A gearmotor rolls a robot's hand through one pair of spur gears in a greased, sealed case. This is the driving gear. Lengths run forward from the motor plate's front face.
- It sits on the motor's 8 mm shaft, which has a 3 mm key and ends at 22.0 mm.
- The driven wheel has 63 teeth of module 1 and 20° pressure angle, 42 mm away. Its teeth reach from 10.4 to 22.4 mm.
- A 6902 bearing (15 mm bore, 7 mm wide) waits in the case from 23.4 to 30.4 mm, to relieve the motor's shaft.
- The case leaves a 30 mm bore round the gear.
- Torque: 5 N m rated, in both directions.
- It must not creep along the shaft.
- 25 a year.

The 42 mm centres and the 63-tooth wheel leave 21 teeth. At 5 N m they carry 476 N, and over 12 mm of face the flanks see about 750 MPa, or 860 with a load factor of 1.3. Soft steel would pit, so I use C45 with the teeth induction-hardened 0.6 mm deep. Bore and journal are ground afterwards.

In front, a journal of 14.98 mm slides into the bearing, so the gear is held on both sides of its teeth. Behind, an 18 mm hub takes an M4 set screw against creep. It is smaller than the 18.5 mm root circle, so the hob runs out over it freely.

The keyway is broached right through and still leaves 1.9 mm of metal under the journal. The teeth are cut 0.08 mm thin for backlash.

The model, in CadQuery:

```python
"""Roll pinion. z = 0 is the front end of its teeth, 22.4 ahead of the motor plate's front face, and +z points back to the motor.

GEAR_A and RACES_A run forward from the wrist's pin, which lies 142.6 behind that face.
"""

import math
import cadquery as cq

MODULE = 1
PINION_TEETH = 21
GEAR_A = 153
GEAR_W = 12
PINION_HUB = 9
BACKLASH = 0.08
RACES_A = (166, 184)
PINION_RACE = (15, 28, 7)
PINION_JOURNAL = PINION_RACE[0] - 0.02
PINION_KEY, PINION_KEYWAY_R = (3, 16), 5.4  # DIN 6885 A
MOTOR_SHAFT_D = 8


def spur(teeth):
    """Involute teeth of 20 degrees, one of them on +x."""
    pitch, pressure = MODULE * teeth / 2, math.radians(20)
    base, root, tip = pitch * math.cos(pressure), pitch - 1.25 * MODULE, pitch + MODULE
    middle = (base + tip) / 2

    def half(r):
        a = math.acos(min(base / r, 1))
        return (math.pi * MODULE / 2 - BACKLASH) / (2 * pitch) + math.tan(pressure) - pressure - math.tan(a) + a

    def polar(r, angle):
        return r * math.cos(angle), r * math.sin(angle)

    def flank(r, side, turn):
        return polar(r, turn + side * half(r))

    step = 2 * math.pi / teeth
    sketch = cq.Workplane("XY").moveTo(*flank(root, -1, 0))
    for i in range(teeth):
        turn = i * step
        sketch = (
            sketch.lineTo(*flank(base, -1, turn))
            .threePointArc(flank(middle, -1, turn), flank(tip, -1, turn))
            .lineTo(*flank(tip, 1, turn))
            .threePointArc(flank(middle, 1, turn), flank(base, 1, turn))
            .lineTo(*flank(root, 1, turn))
            .threePointArc(polar(root, turn + step / 2), flank(root, -1, turn + step))
        )
    return sketch.close()


journal = RACES_A[0] + PINION_RACE[2] - GEAR_A - GEAR_W
length = journal + GEAR_W + PINION_HUB

hub = cq.Workplane("XY").circle(9).extrude(GEAR_W + PINION_HUB)
shaft = cq.Workplane("XY").circle(PINION_JOURNAL / 2).extrude(-journal).faces("<Z").chamfer(0.5)

# motor shaft's bore with its keyway
bore = (
    cq.Workplane("XY", origin=(0, 0, -journal))
    .circle(MOTOR_SHAFT_D / 2)
    .extrude(length)
    .moveTo(PINION_KEYWAY_R / 2, 0)
    .rect(PINION_KEYWAY_R, PINION_KEY[0])
    .extrude(length)
)

# radial hole through the hub's -x side
screw = cq.Workplane("YZ", origin=(0, 0, GEAR_W + PINION_HUB / 2)).circle(4 / 2).extrude(-10)

result = spur(PINION_TEETH).extrude(GEAR_W).union(hub).union(shaft).cut(bore).cut(screw)
```
